One end of a conveyor drum hangs on this standing shaft, which also ties the gearbox's fixed carrier to the frame. Measured inward from the drum's end face, a 25 mm wide bracket slot holds it from -31.5 to -6.5 mm, a seal sleeve of 29.94 mm bore is shrunk on from -4 to 20, a 30 x 62 x 16 mm bearing sits from 20 to 36, and the carrier starts at 41 with a 30 mm bore that narrows to 28 mm at 53.5 and ends at 66, where a turning sun gear begins; an 8 x 7 x 20 mm key locks the carrier. The bearing loads it with 2,700 N, starting torque reaches 59 Nm, the outer end is washed with alkaline foam, and we build 1,500 a year.

The bracket's middle is 47 mm from the bearing's, so bending is 127 Nm: 48 MPa on the 29.97 mm seat and about 55 MPa where the keyway starts. 304 yields near 205 MPa and stands the foam, so I need nothing stronger.

A 36 mm collar from 36 to 41 mm gives the bearing one shoulder and the carrier the other. Beyond it are two lands, 30.04 and 28.04 mm, each 12 mm long and 0.04 mm over the carrier's bores. The shaft slides 12.5 mm into the carrier before either grips, and by then 10.5 mm of the key is engaged, so it cannot be pressed home out of line. The tip stops at 65 mm, 1 mm short of the sun.

Two flats, 25 mm apart and 25 mm long, fill the bracket slot and take the torque. The shaft is turned, milled for flats and a closed keyway, ground on its seats and passivated.

CAD program (CadQuery, mm):

```python
"""Stub shaft."""

import cadquery as cq

HOUSING_IN = 36
SHAFT_D, FLATS, FLATS_L, SHAFT_OUT = 30, 25, 25, 31.5
SHAFT_BODY = 36
PILOT_D = 28
BIG_KEY = (8, 7, 20, 4, 3.3)
PRESS = 0.04
F6 = 0.03
FIXED_CARRIER_L = 25
FIXED_CARRIER_AT = HOUSING_IN + 5
STAGE_2_AT = FIXED_CARRIER_AT + FIXED_CARRIER_L


def cylinder(d, start, end):
    return cq.Workplane("XY", origin=(0, 0, start)).circle(d / 2).extrude(end - start)


def shaft_keyway(d, key, z):
    return (
        cq.Workplane("YZ", origin=(d / 2 - key[3], 0, z))
        .slot2D(key[2], key[0], 90)
        .extrude(key[1])
    )


SHAFT_SEAT = SHAFT_D - F6


def shaft_end(out, step):
    return cylinder(SHAFT_SEAT, -out, step).faces("<Z").edges().chamfer(1)


def pressed_end(shoulder, tip):
    """Two lands: the shaft slides half way home, and its key is well entered, before they grip."""
    step = (shoulder + tip) / 2
    land = cylinder(SHAFT_D + PRESS, shoulder, step).faces(">Z").edges().chamfer(0.3)
    pilot = cylinder(PILOT_D + PRESS, step, tip).faces(">Z").edges().chamfer(1)
    return land.union(pilot)


def shaft_flats():
    return (
        cq.Workplane("XY", origin=(0, 0, -SHAFT_OUT))
        .pushPoints([(side * (FLATS + SHAFT_D) / 2, 0) for side in (-1, 1)])
        .box(SHAFT_D, SHAFT_D, 2 * FLATS_L)
    )


STUB_TIP = STAGE_2_AT - 1
STUB_KEY = STUB_TIP - 2 - BIG_KEY[2] / 2

shaft = (
    cylinder(SHAFT_BODY, HOUSING_IN, FIXED_CARRIER_AT)
    .edges("%CIRCLE")
    .chamfer(0.5)
    .union(shaft_end(SHAFT_OUT, HOUSING_IN))
    .union(pressed_end(FIXED_CARRIER_AT, STUB_TIP))
    .cut(shaft_flats())
    .cut(shaft_keyway(SHAFT_D, BIG_KEY, STUB_KEY))
)

result = shaft
```
